Where a 40 mm arm tube leaves a drone's electronics bay, the opening must be closed against splashing pesticide, yet the cover has to lift straight off. Measured from the tube's axis, the cover's 2 mm wall has a notch, open at the bottom, that is 63.2 mm wide, with its top edge 28.6 mm up and corners of 7.6 mm radius; a sponge edge seal forms the sill 25.5 mm below the axis. A hinge fitting on the tube, reaching 25 mm above and below the axis, starts level with the cover's outer face at the sill and runs outward. The wall leans, so over the notch's height it moves about 3 mm along the tube, and with four arms on each of 400 drones a year, 1,600 seals are needed.

Three edges need sealing at once: tube, notch and sill. I mould one part in EPDM, which stands weather and stretches over the tube.

The 38 mm bore is 2 mm smaller than the tube, so it grips without a clip. The outside is 64 mm wide and reaches 29 mm above the axis, which presses it 0.4 mm into the notch on each side and at the top. The foot is 25.9 mm down, for the same 0.4 mm squeeze on the sill.

A 3 mm wall closes the gap round the tube, and a rim along the sides and top makes the part 11 mm deep. The cover's wall, 2 mm thick and wandering 3 mm, therefore lands on rubber over its whole height. The rim is hollow behind and open at the foot, so it can flex as the cover comes down. The hinge fitting needs that room too: the seal's inner face sits 7 mm inboard of it, so it stands 4 mm into the hollow, 1 mm below the underside of the rim's 3 mm top, or 0.6 mm once the cover presses on it. That shape also opens in a plain two-part mould.

The model, in CadQuery:

```python
"""Arm boot. The tube's axis is z, pointing outward, and y is up. ARM_Z and LOWER_Z are heights in the drone: of that axis, and of the plate under the sill."""

import cadquery as cq

ARM_Z = 529
PLATE_T = 2
LOWER_Z = 500
BOOT_W = 64
BOOT_H = 58
BOOT_R = 8
BOOT_DEPTH = 11
BOOT_T = 3
BOOT_BORE, BOOT_SQUEEZE = 38, 0.4  # as moulded: it is stretched over the tube, and the cover presses on it
RIM_SEAL_LIP = 1.5
BOOT_FOOT = LOWER_Z + PLATE_T + RIM_SEAL_LIP - BOOT_SQUEEZE - ARM_Z


def make_arm_boot():
    height = BOOT_H / 2 - BOOT_FOOT
    pocket = (
        cq.Workplane("XY", origin=(0, BOOT_FOOT, BOOT_T))
        .box(BOOT_W - 2 * BOOT_T, height - BOOT_T, BOOT_DEPTH, centered=(True, False, False))
        .edges("|Z and >Y")
        .fillet(BOOT_R - BOOT_T - 1)
    )
    return (
        cq.Workplane("XY", origin=(0, BOOT_FOOT, 0))
        .box(BOOT_W, height, BOOT_DEPTH, centered=(True, False, False))
        .edges("|Z and >Y")
        .fillet(BOOT_R)
        .cut(pocket)
        .faces("<Z")
        .workplane(origin=(0, 0, 0))
        .hole(BOOT_BORE)
    )


result = make_arm_boot()
```
